- First gear of a pool robot's track drive, on the gearmotor's output shaft outside the sealed housing.
- Shaft: stainless, 8 mm, with a flat that leaves 7 mm across. The flat begins at a shoulder and runs 8.3 mm to the shaft's end.
- Mating gear: plastic, 25 teeth, module 1.5, 20°, 36 mm between axes. Its teeth start 0.8 mm outboard of the shoulder and are 8 mm wide.
- A flange on that gear, 8.8 mm from the shoulder, overlaps this part's teeth and can hold it on the shaft.
- Torque 1.5 N m rated and 2.5 N m peak, at 110 rpm, reversing often.
- Chlorinated or salted water, no grease.
- 30,000 a year.

The shaft's single flat decides the material. It takes 2.5 N m on one half of its width, 2.65 mm, over 8 mm of length. The force there is 2,500 / 1.77 = 1,400 N, or 67 MPa on average and twice that at the edge. Acetal would yield, and frequent reversing would soon round out the bore. Stainless steel holds.

At 30,000 a year, powder pressed in a toothed die gives the 23 teeth and the flatted bore in one stroke, with no cutting. That asks for a plain prism: every face runs straight through, with no hub, groove or cross hole. After sintering its pores are sealed with resin under vacuum, since pool water standing in them would corrode even stainless steel from within.

The pinion is 8 mm wide, so it fits between the shoulder and the mating gear's flange with 0.8 mm of play and needs no screw. The bore has 0.1 mm of play on the shaft, and the teeth are thinned a little for backlash.

CAD program (build123d, mm):

```python
"""Motor pinion."""

import math
from build123d import *

FIT = 0.1  # play of a moulded or sintered bore on its shaft
MODULE = 1.5
MOTOR_TEETH = 23
BACKLASH = 0.25
GEAR_W = 8
SHAFT_D = 8  # of the gearmotor's shaft
SHAFT_FLAT = 7  # across that shaft at its flat


def flank_angle(teeth, radius, thin):
    """Half the angle that an involute tooth of 20 degrees spans at a radius."""
    pitch = MODULE * teeth / 2
    involute = lambda r: math.tan(a := math.acos(min(1, pitch * math.cos(math.radians(20)) / r))) - a
    return math.degrees((math.pi * MODULE - 2 * thin) / (4 * pitch) + involute(pitch) - involute(radius))


def polar(radius, degrees):
    return radius * math.cos(math.radians(degrees)), radius * math.sin(math.radians(degrees))


def gear_outline(teeth, thin=BACKLASH / 2, addendum=1, dedendum=1.25):
    """Involute teeth, the first on +x."""
    pitch = MODULE * teeth / 2
    tip, root = pitch + addendum * MODULE, pitch - dedendum * MODULE
    start = max(root, pitch * math.cos(math.radians(20)))
    flank = [(r, flank_angle(teeth, r, thin)) for r in (start, (start + tip) / 2, tip)]
    with BuildSketch() as outline:
        with BuildLine():
            for k in range(teeth):
                mid, step = 360 * k / teeth, 360 / teeth
                rising, falling = ([polar(r, mid + way * a) for r, a in flank] for way in (-1, 1))
                ThreePointArc(*rising)
                Line(rising[2], falling[2])
                ThreePointArc(*falling)
                gap = [polar(root, mid + flank[0][1]), polar(root, mid + step - flank[0][1])] if start > root else []
                Polyline(falling[0], *gap, polar(start, mid + step - flank[0][1]))
        make_face()
    return outline.sketch


def flatted(diameter, flat, start, end, draft=0, flats=1):
    """A round along z with a flat toward +x, one on each side, or none."""
    with BuildPart() as body:
        with BuildSketch(Plane.XY.offset(start)):
            Circle(diameter / 2)
            if flats:
                with PolarLocations(flat, flats):
                    Rectangle(diameter, diameter, mode=Mode.SUBTRACT)
        extrude(amount=end - start, taper=draft)
    return body.part


outline = gear_outline(MOTOR_TEETH)
with BuildPart() as pinion:
    extrude(outline, amount=GEAR_W)
    add(flatted(SHAFT_D + FIT, SHAFT_FLAT + FIT, -1, GEAR_W + 1), mode=Mode.SUBTRACT)

result = pinion.part
```
